When a capacitor fails, gas domes its lid and lifts two 3 mm rivets, and this part must hold back the 4 mm wide copper tabs welded to their tips so that the welds tear. It rests in a can of 43.5 mm bore on a ring about 34 mm across; from that ring's top the lid's underside is 9.2 mm up and stays put only at its rim, the rivets stand 10.31 mm either side of the centre with tips 0.2 mm below the datum, and their 12 mm shoulders begin 7.05 mm up. The ring has two gaps, 16 mm wide, on the line of the rivets. The rivets tilt as they rise, a push of 220 N on one of them has to reach the ring, oil enters 13 mm off centre, at right angles to the line of the rivets, and 40,000 a year are needed.

Holding tabs back while the lid pulls away needs a stiff plate that cannot follow the lid. I mould it in glass-filled PBT, which also insulates the two poles.

The floor is 3 mm thick. A skirt rises from its edge to the lid's rim, the one place that does not lift, and thins from 2 to 1.1 mm.

Each rivet passes a hole that is 3.4 mm wide below, too narrow for the 4 mm tab. The hole opens to 6.4 mm above, so that a tilting rivet does not jam.

Round each hole stands a sleeve, 10 mm across, that reaches the rivet's shoulder. It takes a push of 220 N on about 41 mm², or 5.4 MPa, and leaves the rivet free to rise.

Three 4 mm holes across the middle let oil and gas through, one of them under the filling point. Two tongues, 15.5 mm wide, drop into the ring's gaps and stop the panel from turning.

The model, in build123d:

```python
"""Interrupter panel. The skirt holds it back as the cover domes: the rivets tear off the tabs and draw up into the sleeves.
The sleeves also back the rivets' shoulders against a push on the terminals."""

from math import radians, tan
from build123d import *

CAN_H = 98.5
COVER_T = 0.3
DECK_Z = CAN_H - 4
BOSS_H = 1.5
FILL_X = -13
POLE_PITCH = 20.62
POLES = [(0, -POLE_PITCH / 2), (0, POLE_PITCH / 2)]
BUSHING_Z = DECK_Z + BOSS_H
GASKET_H = 2.2
PAPER_T = 0.25
SHOULDER_T = 1.2
GASKET_Z = BUSHING_Z - COVER_T - GASKET_H
RIVET_Z = GASKET_Z - PAPER_T
PANEL_R, PANEL_T, PANEL_Z, PANEL_HOLE, PANEL_VENT, PANEL_FILLET = 21.5, 3, 85, 3.4, 4, 0.5
SKIRT_ROOT, SKIRT_LAND, SLEEVE_R, SLEEVE_BORE, TONGUE_Y, TONGUE_T = 2, 1.1, 5, 6.4, 15, 1.5
DRAFT = 1
RIB_PLAY = 0.25
COLLAR_GAP = 16
UP = (Align.CENTER, Align.CENTER, Align.MIN)
DOWN = (Align.CENTER, Align.CENTER, Align.MAX)
SLOPE = tan(radians(DRAFT))

top = DECK_Z - COVER_T - PANEL_Z
lip = PANEL_R - (top - PANEL_T) * SLOPE
with BuildPart() as panel:
    with BuildSketch(Plane.XZ):
        Polygon((0, 0), (PANEL_R - PANEL_T * SLOPE, 0), (PANEL_R, PANEL_T), (lip, top), (lip - SKIRT_LAND, top),
                (PANEL_R - SKIRT_ROOT, PANEL_T), (0, PANEL_T), align=None)
    revolve(axis=Axis.Z)
    with BuildSketch():
        with Locations(*POLES):
            Circle(SLEEVE_R)
    extrude(amount=RIVET_Z - SHOULDER_T - PANEL_Z, taper=DRAFT)
    fillet(panel.faces().filter_by(Plane.XY).sort_by(Axis.Z)[1].edges(), PANEL_FILLET)
    with Locations(*POLES):
        Cone(PANEL_HOLE / 2, SLEEVE_BORE / 2, PANEL_T, align=UP, mode=Mode.SUBTRACT)  # the rivets tilt as they rise
        with Locations((0, 0, PANEL_T)):
            Cone(SLEEVE_BORE / 2, SLEEVE_BORE / 2 + top * SLOPE, top, align=UP, mode=Mode.SUBTRACT)
    with GridLocations(abs(FILL_X), 0, 3, 1):  # for oil and gas
        Hole(PANEL_VENT / 2)
    with GridLocations(0, 2 * TONGUE_Y, 1, 2):  # tongues that drop into the ring's gaps
        Box(COLLAR_GAP - 2 * RIB_PLAY, TONGUE_T, TONGUE_T, align=DOWN)

result = panel.part
```
